A gas-loaded cylinder helps to hold up a robot's arm. I need the fixed support for its rear pivot, one per robot, 1,000 a year.

Datum is a milled pad on the iron column, with x forward. It has six M16 threads at x = -55, 0 and 55, 24 mm either side of the middle, and can be reached from above only.

The pivot lies at x = -145, 164 mm above the pad, and runs crosswise. Its pin is 40 mm in diameter, with circlip grooves whose inner edges are 150 mm apart. The cylinder's end block is 96 mm wide and sweeps a radius of 64 mm behind and below the pin. The cylinder leaves forward, and swings between level and 25° upward.

It always pulls, with up to 38 kN in a quick stroke, many times a minute. The robot stands in a welding shop and is painted.

The pull tips the bracket forward and lifts its rear. At 38 kN and 25° the moment about the sole's front edge is 34.4 × 0.164 + 16.1 × 0.230 = 9.3 kN m. Shared among six screws by their distance from that edge, it puts about 24 kN on each rear M16, well under a normal preload.

Two cheeks stand on a 34 mm foot. They slope from the front edge up to the pivot and run the whole length, so they stiffen the foot against this tipping. At the pin they are about 23 mm thick, which gives 38,000 / (2 × 40 × 23) = 21 MPa in the bores. The gap there is about 104 mm, so the block has 4 mm on each side, and 2.9 mm at its lowest corner. Raw, painted faces need that much: a sand-cast gap of this size can come out 1.6 mm narrow, which leaves 4.2 mm in all at that corner. If the gap were 4 mm narrower, only 0.2 mm would be left, and the paint would take that up.

Ductile iron stands the repeated pull, and sand casting gives the fork in one piece. The cheeks taper, so the pattern draws upward. Only the sole, screw holes and seats, pin bores and circlip faces are machined.

The model, in CadQuery:

```python
"""Balancer bracket."""

import cadquery as cq

STOCK = 3
LEAD_IN = 0.8

DECK_Z = 416
BALANCER_Y = -285
BRACKET_FOOT = cq.Vector(-305, BALANCER_Y, DECK_Z)

PIVOT = cq.Vector(-450, BALANCER_Y, 580)
PIVOT_D = 40
CHEEK_GAP, CHEEK_T, FOOT_T = 102, 24, 32  # the gap stays as cast, and leaves the block room for the foundry's tolerance and paint
CHEEK_OUTER = CHEEK_GAP / 2 + CHEEK_T
PIVOT_X, PIVOT_Z = PIVOT.x - BRACKET_FOOT.x, PIVOT.z - DECK_Z


def balancer_bracket_casting():
    side = [(85, -STOCK), (84, FOOT_T + 22), (PIVOT_X + 15, PIVOT_Z + 56), (PIVOT_X - 46, PIVOT_Z + 30), (PIVOT_X - 52, -STOCK)]
    half = [(CHEEK_OUTER + 6, -STOCK), (CHEEK_OUTER + 0.5, PIVOT_Z + 60), (CHEEK_GAP / 2 + 2.5, PIVOT_Z + 60), (CHEEK_GAP / 2 - 1.5, FOOT_T + 2)]

    body = cq.Workplane("XZ").polyline(side).close().extrude(100, both=True)
    for (x, z), radius in zip(side[1:4], (10, 46, 40)):
        body = body.edges(cq.selectors.NearestToPointSelector((x, 0, z))).fillet(radius)

    cheeks = (
        cq.Workplane("YZ")
        .polyline([*half, *[(-y, z) for y, z in half[::-1]]])
        .close()
        .extrude(200, both=True)
        .edges(cq.selectors.BoxSelector((-1, -CHEEK_GAP / 2, FOOT_T + 1), (1, CHEEK_GAP / 2, FOOT_T + 3)))
        .fillet(8)
    )
    return body.intersect(cheeks)


# Sole
sole = cq.Workplane("XY").center(-55, 0).rect(400, 200).extrude(-STOCK)
bracket = balancer_bracket_casting().cut(sole)

# Balancer bracket screws, with their seats
bracket = (
    bracket.copyWorkplane(cq.Workplane("XY", origin=(0, 0, FOOT_T + 2)))
    .rarray(55, 48, 3, 2)
    .cboreHole(17.5, 28, 2)
)

# Pin bore and circlip faces, through both cheeks
r = PIVOT_D / 2
bore = [
    (r, CHEEK_OUTER - LEAD_IN),
    (r + LEAD_IN, CHEEK_OUTER),
    (64 / 2, CHEEK_OUTER),
    (64 / 2, CHEEK_OUTER + 5),
    (0, CHEEK_OUTER + 5),
]
pin = (
    cq.Workplane("XY", origin=(PIVOT_X, 0, PIVOT_Z))
    .polyline([*bore, *[(x, -y) for x, y in bore[::-1]]])
    .close()
    .revolve(360, (0, 0, 0), (0, 1, 0))
)
bracket = bracket.cut(pin)

result = bracket
```
